A generator's canopy has two roofs with an open trough between them, where the crane hook goes. Rain falls into the trough and must run off at its ends, not into the machine. One of these parts stands along each side.

Measured from the centre line and top face of the 4 mm mild-steel beam that forms the trough's floor:
- the beam is 160 mm wide and 950 mm long, with its long edges rounded to 8 mm up to 425 mm from mid-length and square from 429 mm; between the two, a 4 mm slot runs in from each edge to 68 mm;
- an upright lifting plate, 880 mm long, has its outer face at 67 mm;
- the roof's end wall hangs from 72 to 74 mm, with its lower edge 4 mm above the beam;
- flanges of the side panels begin at 80 mm.

Water standing 20 mm deep must not get past. The part sees rain, frost and splashed mud, but no load. 600 are needed a year.

Water drips off the roof's end wall, so the barrier has to stand behind that wall and be tight at the floor. One bend does it: a flat leg on the beam and an upright.

The flat leg runs from the lifting plate at 67 mm to 79.5 mm. It is 2 mm thick, so it passes under the end wall with 2 mm to spare. The upright's inner face is at 77.5 mm, 3.5 mm behind the wall, and its back stays 0.5 mm clear of the side panels. It is 25 mm high, which holds back 20 mm of water and overlaps the wall's lower edge by 21 mm.

The part is as long as the beam, 950 mm, and open at both ends, where the water leaves.

DC01 folds well and can be welded tight to the beam, then coated with it. The beam's slots lie under the flat leg, only 1 mm behind its front edge. They must be welded shut before the part goes on, or water that creeps under the leg can drip into the machine. Cutting by laser and one fold need no tool of their own.

The model, in CadQuery:

```python
"""Trough flashing."""

import cadquery as cq

RELIEF = 0.5  # by which the upright's back stays clear of the side panels
WALL_Y = 475
SHEET = 2
POST_XS = (-168, -8)
POST_W = POST_XS[1] - POST_XS[0]
TROUGH_W = 144
CHEEK_BEAD = 5
FLASHING_H = 25  # stands behind each gable, and makes a gutter of the trough


def make_trough_flashing():  # welded tight along the beam
    back = POST_W / 2 - RELIEF
    front = TROUGH_W / 2 - CHEEK_BEAD
    bend = 2 * SHEET  # outside radius; the inside radius is one thickness
    return (
        cq.Workplane("XZ")
        .moveTo(front, 0)
        .lineTo(back - bend, 0)
        .tangentArcPoint((back, bend), relative=False)
        .lineTo(back, FLASHING_H)
        .lineTo(back - SHEET, FLASHING_H)
        .lineTo(back - SHEET, bend)
        .tangentArcPoint((back - bend, SHEET), relative=False)
        .lineTo(front, SHEET)
        .close()
        .extrude(WALL_Y, both=True)
    )


result = make_trough_flashing()
```
